- One of three swinging arms of a toy robot's claw; it carries a finger and opens 30°.
- Datum: its hinge line, 26.4 mm from the forearm's axis; x runs forward.
- Hinge seats: 4 mm wide, ending 7.6 mm to each side, with a 9.6 mm window between them. The forearm's edge lies at x 4.7.
- Drive: a collar groove, 4.2 mm wide between radii 6 and 12 mm, moves from x -0.3 (shut) to 8.7 (open).
- Frame: two lugs leave 14.2 mm between them from x 5.5 on. Between them lies its round body, of 26 mm radius at x 3 and 23.1 at x 57.8, with a 9.6 mm slot for the lever back from x 13.5.
- Finger pivot: x 70.8, 2.6 mm further out. Hub 14 mm across, 11 wide; 3.5 mm stubs to 9.4 mm each side, with 1.5 mm O-rings at 7.9. Its tail, 8.6 mm long at 148° from forward, needs a stop at 5° inward.
- A cover closes the bearing from below with two 2.2 mm screws, 7 mm behind the pivot and 9.4 to each side.
- Load: 3 N at the fingertip, x 141. 60,000 a year, indoors.

Collar and hinge fix the lever: 17.9 mm long, with a tip of 2 mm radius that slides in the groove. Stubs of 3.8 mm are moulded on, so the hinge needs no pin.

Between the lugs only a narrow neck passes, 13.2 mm wide, which leaves 0.5 mm each side. It is a 2 mm channel, 5 to 6 mm high. At its root the finger's 3 N acts 134 mm away: 400 N·mm on about 29 mm³ is 14 MPa, well within ABS. Gussets lead lever and neck into each other.

The front widens to a 26 mm fork. Half-round bearings, open below, take the finger's stubs and O-rings, so the finger drops in before the cover goes on. A pad under the fork's roof, 0.2 mm high, meets its tail. The rear edge is bevelled to clear the forearm when open.

Injection moulding makes stubs, lever and skin in one piece, and pockets in the lever keep its web to 2.6 mm.

The part in CadQuery (millimetres):

```python
"""Outer petal, drawn shut. X runs forward and Z outward from the forearm's axis; the hinge line lies at x -26.3, z 26.4, so the brief's x is 26.3 more than the x here."""

import math
import cadquery as cq

WALL = 2.0
DRAFT, LEAST = 1.5, 0.6  # on skins; on ribs, bosses and edges
SEAT = 0.1  # round a piece that is trapped or cemented
PLAY = 0.25
FAR = 70  # beyond any shell
PETAL_RANGE = 30
FINGER_RANGE = (-5, 25)
SMALL_SCREW_L = 6.5
SMALL_PILOT_D = 1.75
SMALL_BOSS_D = 4.6
SHUT_OFF = 3.5
PETAL_HINGE = (-26.3, 26.4)
PETAL_EDGE = -19.3
TONGUE_WIDE, TONGUE_WEB, KNUCKLE_R, STUB_D, STUB_END, GUSSET = 9, 2.6, 3, 3.8, 7.3, (5, 13)
LEVER, LEVER_LEAN, LEVER_TIP_R = 17.9, -1, 2
PETAL_NECK = [(-24, 5.7, 0.2 / 12), (-12, 5.9, 0), (5, 5.2, 0), (34, 5.2, 0)]  # x, height and slope
NECK_HALF, NECK_FULLNESS, NECK_SECTIONS = 6.6, 5, 8
PETAL_BASE = 26.3
FINGER_PIVOT = (44.5, 0, 29)
FORK_WIDE, FORK_HIGH, FORK_FROM, FORK_TO, FORK_ROUND = 26, 7.4, -15.5, 8.5, (6.5, 3)
FORK_COVER_FROM = -11.5
FORK_FLOOR = 1.9
FORK_SCREWS = [(-7, 9.4), (-7, -9.4)]
FINGER_HUB_R, FINGER_WIDE, FINGER_STUB_D, FINGER_STUB_END, FINGER_RING = 7, 11, 3.5, 9.4, (3.5, 1.5)
FINGER_RING_AT = 7.9
FINGER_TAIL, FINGER_TAIL_TURN = 8.6, 148  # its stop


def sin(degrees):
    return math.sin(math.radians(degrees))


def cos(degrees):
    return math.cos(math.radians(degrees))


def section(x, half, depth, tilt, base):
    """Half of a rounded section at x, from the parting to its crown. Its sides lean in by the draft, and it tilts along X for the draft of the ends."""
    high = depth - base
    lean = sin(DRAFT) * high
    fine = []
    for k in range(161):
        turn = 90 - 90 * cos(k * 180 / 160)
        rise = abs(sin(turn)) ** (2 / NECK_FULLNESS) if 0 < k < 160 else 0
        across = (half - lean * rise) * math.copysign(abs(cos(turn)) ** (2 / NECK_FULLNESS), cos(turn))
        fine.append((x + tilt * high * rise, -across, base + high * rise))
    run = [0]
    for a, b in zip(fine, fine[1:]):
        run.append(run[-1] + math.dist(a, b))
    points = [fine[0]]
    for k in range(1, 12):
        along = run[-1] * k / 12
        i = next(i for i in range(160) if run[i + 1] > along)
        share = (along - run[i]) / (run[i + 1] - run[i])
        points.append(tuple(a + (b - a) * share for a, b in zip(fine[i], fine[i + 1])))
    points = [cq.Vector(*p) for p in [*points, fine[-1]]]
    ways = [cq.Vector(way * tilt * high, lean, way * high).normalized() * (run[-1] / 12) for way in (1, -1)]
    crown = cq.Edge.makeSpline(points, tangents=ways, parameters=list(range(13)), scale=False)
    return cq.Wire.assembleEdges([crown, cq.Edge.makeLine(points[-1], points[0])])


def neck_height(x):
    """The height at x, on a smooth curve through the given ones that never overshoots them."""
    k = sum(x >= row[0] for row in PETAL_NECK[1:-1])
    (x0, a, p), (x1, b, q) = PETAL_NECK[k:k + 2]
    h = x1 - x0
    t = (x - x0) / h
    return (1 + 2 * t) * (1 - t) ** 2 * a + t * (1 - t) ** 2 * h * p + t * t * (3 - 2 * t) * b + t * t * (t - 1) * h * q


def neck(inset):
    """Lofted along X. With an inset it lies that far inside the skin, and runs past the parting and past the open ends."""
    first, last = PETAL_NECK[0][0] - inset / 2, PETAL_NECK[-1][0] + inset / 2
    wires = []
    for k in range(NECK_SECTIONS):
        share = k / (NECK_SECTIONS - 1)
        x = first + (last - first) * share
        wires.append(section(x, NECK_HALF - inset, neck_height(x) - inset, sin(DRAFT) * (1 - 2 * share) * 0.8, -inset / 4))
    return cq.Workplane(obj=cq.Solid.makeLoft(wires)).translate((0, 0, PETAL_BASE - SEAT))


def grown(points, by):
    """The same outline, further out all round."""
    ring = list(zip([points[-1], *points], points, [*points[1:], points[0]]))
    turn = math.copysign(1, sum(p[0] * b[1] - p[1] * b[0] for _, p, b in ring))
    out = []
    for a, p, b in ring:
        u, v = (cq.Vector(q[1] - r[1], r[0] - q[0]).normalized() * turn for q, r in ((p, a), (b, p)))
        shift = (u + v) * (by / (1 + u.dot(v)))
        out.append((p[0] + shift.x, p[1] + shift.y))
    return out


def box_outline(x0, y0, x1, y1):
    return [(x0, y0), (x1, y0), (x1, y1), (x0, y1)]


def prism(points, z0, z1, draft=0.0, plane="XY"):
    """The outline at z0, drawn to z1; with draft it narrows on the way."""
    start = cq.Workplane(plane).workplane(offset=z0).polyline(points).close()
    if draft:
        end = grown(points, -abs(z1 - z0) * math.tan(math.radians(draft)))
        return start.workplane(offset=z1 - z0).polyline(end).close().loft(ruled=True)
    return start.extrude(z1 - z0)


def post(at, way, radius, length):
    """A round post of that radius at its foot; it narrows by the least draft."""
    return cq.Solid.makeCone(radius, radius - length * math.tan(math.radians(LEAST)), length, cq.Vector(*at), cq.Vector(*way))


def lever_tip(opened):
    return PETAL_HINGE[0] + LEVER * sin(LEVER_LEAN + opened), PETAL_HINGE[1] - LEVER * cos(LEVER_LEAN + opened)


def fork_block(inset):
    """About the finger's pivot, from under the petal's base."""
    low, (along, across) = PETAL_BASE - FINGER_PIVOT[2] - 1 - inset, FORK_ROUND
    lean, half = (FORK_HIGH - low) * sin(DRAFT), FORK_WIDE / 2 - FORK_HIGH * sin(DRAFT)
    side_view, end_view = (grown([(a - lean, low - inset), (b + lean, low - inset), (b, FORK_HIGH), (a, FORK_HIGH)], -inset)
                           for a, b in ((FORK_FROM, FORK_TO), (-half, half)))
    lengthwise = prism(side_view, -FORK_WIDE, FORK_WIDE, plane="XZ").edges("|Y and >Z").fillet(along - inset)
    crosswise = prism(end_view, -FAR, FAR, plane="YZ").edges("|X and >Z").fillet(across - inset)
    return lengthwise.intersect(crosswise)


def petal_skin(inset=0.0):
    return neck(inset).union(fork_block(inset).translate(FINGER_PIVOT))


def petal_bevel():
    """Clears the forearm's edge when the petal opens."""
    return (
        prism(box_outline(-5, -20, 0, 20), -1, 5)
        .rotate((0, 0, 0), (0, 1, 0), PETAL_RANGE)
        .translate((PETAL_EDGE, 0, PETAL_HINGE[1] + 3.1))
    )


def finger_bearing():
    """About the finger's pivot: its two journals, and the seats of its friction rings."""
    journal, ring = (FINGER_STUB_D + PLAY) / 2, FINGER_RING[0] / 2 + 0.78 * FINGER_RING[1]
    end, (a, b) = FINGER_STUB_END + 0.3, (FINGER_RING_AT + way * 0.72 * FINGER_RING[1] for way in (-1, 1))
    half = [(a, -journal), (a + 0.1, -ring), (b - 0.1, -ring), (b, -journal), (end, -journal), (end, 0)]
    profile = [*((-y, r) for y, r in half[::-1]), *half]
    return cq.Workplane("YZ").polyline(profile).close().revolve(360, (0, 0, 0), (1, 0, 0))


def petal_notches():
    """For the cover and the finger's hub."""
    slot = FINGER_WIDE / 2 + 0.15
    return [
        prism(box_outline(FORK_COVER_FROM - 0.3, -20, FAR, 20), 0, -30, -LEAST),
        prism(box_outline(-0.75 * FINGER_HUB_R, -slot, FAR, slot), FORK_HIGH + SEAT, -1, -SHUT_OFF),
    ]


def tongue():
    """The hinge's knuckle and stubs, and the lever that the collar pushes."""
    (x, r), tip, half = PETAL_HINGE, lever_tip(0), TONGUE_WIDE / 2
    blade = [(x + 0.3, r + KNUCKLE_R - 0.1), (PETAL_EDGE + 1, r + 3.1), (PETAL_EDGE + 1, r - 2.4), (x + 2.9, r - GUSSET[0]), (tip[0] + 0.9, tip[1]), (tip[0] - 0.9, tip[1]), (x - 2.7, r - 1)]
    pocket = [(x + 2.2, r + 1.6), (PETAL_EDGE - 0.6, r + 1.6), (PETAL_EDGE - 0.6, r - 1.6), (x + 1.7, r - 4), (x + 0.5, r - 9), (x - 0.9, r - 9), (x - 1.2, r - 2.4), (x + 1.2, r - 2), (x + 2.2, r - 0.8)]
    lever = prism(blade, -half, half, plane="XZ")
    for at, radius in ((PETAL_HINGE, KNUCKLE_R), (tip, LEVER_TIP_R)):
        lever = lever.union(cq.Workplane("XZ").moveTo(*at).circle(radius).extrude(half, both=True))
    for side in (1, -1):
        lever = lever.union(post((x, side * half, r), (0, side, 0), STUB_D / 2, STUB_END - half))
        lever = lever.cut(prism(pocket, side * TONGUE_WEB / 2, side * (half + 1), -LEAST, plane="XZ"))
    return lever


def gussets():
    """They lead the tongue into the petal's wall."""
    r, half, end = PETAL_HINGE[1], TONGUE_WIDE / 2 + 0.03, PETAL_EDGE + GUSSET[1]
    wedge = prism([(PETAL_EDGE - 1, r - 3.4), (end, r + 3.4), (end, FAR), (PETAL_EDGE - 1, FAR)], -TONGUE_WIDE, TONGUE_WIDE, plane="XZ")
    cheeks = [wedge.intersect(prism(box_outline(PETAL_EDGE - 2, side * (half - TONGUE_WEB), end + 1, side * half), r - 4, FAR, -LEAST)) for side in (1, -1)]
    return [*cheeks, prism(box_outline(PETAL_EDGE - 2, 1 - half, PETAL_EDGE + 1.2, half - 1), r, FAR, -LEAST)]


def fork_pilots():
    return [post((x, y, 0), (0, 0, 1), SMALL_PILOT_D / 2 + 0.03, SMALL_SCREW_L - FORK_FLOOR + 0.6).translate(cq.Vector(*FINGER_PIVOT)) for x, y in FORK_SCREWS]


def petal():
    slot = FINGER_WIDE / 2 + 0.2
    ribs = [prism(box_outline(FORK_SCREWS[0][0] - SMALL_BOSS_D / 2, side * slot, FORK_TO, side * FORK_WIDE), -1, FAR, -LEAST) for side in (1, -1)]
    ribs.append(prism(box_outline(-FINGER_TAIL, -slot - 1, -1, slot + 1), FINGER_TAIL * sin(FINGER_TAIL_TURN + FINGER_RANGE[0]) + 0.03, FAR))  # the finger's stop

    # The hollow of the shell, between its ribs and bosses
    room = petal_skin(WALL)
    for rib in [*(r.translate(FINGER_PIVOT) for r in ribs), *gussets()]:
        room = room.cut(rib)

    leaf = petal_skin().cut(room)
    tools = [
        prism(box_outline(-FAR, -FAR, FAR, FAR), -FAR, PETAL_BASE),
        prism(box_outline(-2 * FAR, -FAR, PETAL_EDGE - 0.2, FAR), -2, FAR, -LEAST),
        petal_bevel(),
        *(tool.translate(FINGER_PIVOT) for tool in [*petal_notches(), finger_bearing()]),
        *fork_pilots(),
    ]
    for tool in tools:
        leaf = leaf.cut(tool)

    leaf = leaf.union(tongue())
    below = prism(box_outline(PETAL_EDGE, -FAR, FAR, FAR), 0, PETAL_BASE)
    for cheek in gussets()[:2]:
        leaf = leaf.union(cheek.intersect(below))
    return leaf


result = petal()
```
